In a chemical bath, this part carries the cassette and spreads the liquid that a pump sends in below it. The tank is 260 × 280 mm inside, with corners of radius 20. From the middle of its floor, the cassette's feet must rest 30 mm up, at x ±60; they are 10 mm wide and span 203 mm along y. A robot sets the cassette down to within about 1 mm.

The cassette weighs up to 8 kg. Flow is 12 L/min, entering by a 16 mm hole at (20, −115). The liquid is ammonia or hydrochloric acid with peroxide at 70 °C, or dilute hydrofluoric acid. The wafers above stand 6.35 mm apart along y, one of them at the middle, with their lowest edges 42 mm above the tank's floor. They must see an even flow. Make 36 a year.

PVDF withstands the acids, and hot ammonia as long as it is dilute, and can be welded to a tank of the same plastic. The plate is 259.8 × 279.8 × 10 mm with corners of radius 20, which leaves 0.1 mm at each side. A tank that is bent hot and welded can be out by more than that, so each plate is routed to the measured inside of its own tank, less 0.1 mm at each side. A weld all round to the tank's walls holds it at its height and shuts the gap.

Two grooves, 14 mm wide, 207 mm long and 3 mm deep, take the feet. They leave 2 mm at each side and 1.2 mm at their rounded corners for the robot's error, and hold the cassette in place. Their floors are 30 mm above the tank's, which leaves a 23 mm space below the plate where the jet from the single inlet can spread.

Forty holes of 4 mm in rows 32 mm apart would miss the even flow. They open 503 mm². At 12 L/min the liquid passes at 0.4 m/s, against 1 m/s in the 16 mm inlet. This costs only about 0.13 kPa, a quarter of the jet's own 0.5 kPa, so the holes near the inlet get more than the rest. Such rows also feed only one in five of the gaps between wafers.

The plate therefore has 180 holes of 1 mm: five lines along y with 36 holes each, 6.35 mm apart and midway between the wafers. The lines lie 45 mm apart, at x 0, ±45 and ±90; at x 0, ±30 and ±100, three of the five would feed only the middle 60 mm of each wafer. The holes open 141 mm². The liquid passes at 1.4 m/s and costs about 2 kPa, four times the jet's pressure, so that no hole gets over 12% more than the rest. This holds only with the gap at the walls welded shut, as about 15% of the hot liquid would otherwise pass there. The holes keep at least 7.5 mm clear of the grooves. Routing cuts everything from one side; the same machine drills the holes in steps, as they are ten times as deep as they are wide.

The model, in build123d:

```python
"""Flow plate. Spreads what the pump sends in under it. The middle of the tank's floor is at (0, 0, 570)."""

from build123d import *

UP = Vector(0, 0, 1)
DOWN = -UP
SIDES = (-1, 1)
CUT = Mode.SUBTRACT


def about(middle, size):
    return middle - size / 2, middle + size / 2


def onward(start, size):
    return start, start + size


def ends(span):
    """A single number is a width about the origin."""
    return tuple(sorted(span)) if isinstance(span, tuple) else about(0, span)


def row(count, pitch, middle=0):
    return [middle + pitch * (k - (count - 1) / 2) for k in range(count)]


def grid(xs, ys, zs):
    xs, ys, zs = (values if isinstance(values, (list, tuple)) else [values] for values in (xs, ys, zs))
    return [(x, y, z) for x in xs for y in ys for z in zs]


SEAT_Z = 600
PLATE = 10
TANK, TANK_R = (260, 280), 30  # the tank's inside, and the outer radius of its corners; its wall is as thick as the plate
SEAT_DEPTH = 3
FOOT_X = 60
FOOT_W = 10
CASSETTE = (228, 203, 219)
SLOT_PITCH = 6.35  # from wafer to wafer
HOLE_LINES, LINE_PITCH, LINE_HOLES = 5, 45, 36  # an even number of holes lies midway between the wafers


def prism(axis, corners, span, mode=Mode.ADD):
    """An outline in the two other coordinates, extruded over a span of the axis. A third number rounds its corner."""
    low, high = ends(span)
    plane = {"x": Plane.YZ.offset(low), "y": Plane.XZ.offset(-high), "z": Plane.XY.offset(low)}[axis]
    with BuildSketch(plane) as outline:
        Polygon(*[corner[:2] for corner in corners], align=None)
        for u, v, r in (corner for corner in corners if any(corner[2:])):
            fillet(outline.vertices().sort_by_distance((u, v, 0))[0], r)
    extrude(outline.sketch, amount=high - low, dir=plane.z_dir, mode=mode)


def block(x, y, z, r=0, axis="z", mode=Mode.ADD):
    """A block over three spans; r rounds the edges along the axis."""
    spans = {"x": ends(x), "y": ends(y), "z": ends(z)}
    along = spans.pop(axis)
    (u0, u1), (v0, v1) = spans.values()
    prism(axis, [(u0, v0, r), (u1, v0, r), (u1, v1, r), (u0, v1, r)], along, mode)


def pocket(x, y, z, r=0, axis="z"):
    block(x, y, z, r, axis, CUT)


def rods(places, way, d, length, mode=Mode.ADD):
    places = places if isinstance(places, list) else [places]
    with Locations(*[Plane(place, z_dir=way).location for place in places]):
        Cylinder(d / 2, length, align=(Align.CENTER, Align.CENTER, Align.MIN), mode=mode)


def holes(places, way, d, depth):
    rods(places, way, d, depth, CUT)


def seat_grooves(r=4):
    """They take the cassette's feet."""
    for side in SIDES:
        pocket(about(side * FOOT_X, FOOT_W + 4), CASSETTE[1] + 4, onward(SEAT_Z, SEAT_DEPTH), r)


def false_floor(hole_d):
    """Seats the cassette."""
    top = SEAT_Z + SEAT_DEPTH
    # The nominal size: each plate is routed to the measured inside of its own tank, less 0.1 at each side
    block(TANK[0] - 0.2, TANK[1] - 0.2, (top - PLATE, top), TANK_R - PLATE)
    seat_grooves()
    holes(grid(row(HOLE_LINES, LINE_PITCH), row(LINE_HOLES, SLOT_PITCH), top), DOWN, hole_d, PLATE)


with BuildPart() as p:
    false_floor(1)

result = p.part
```
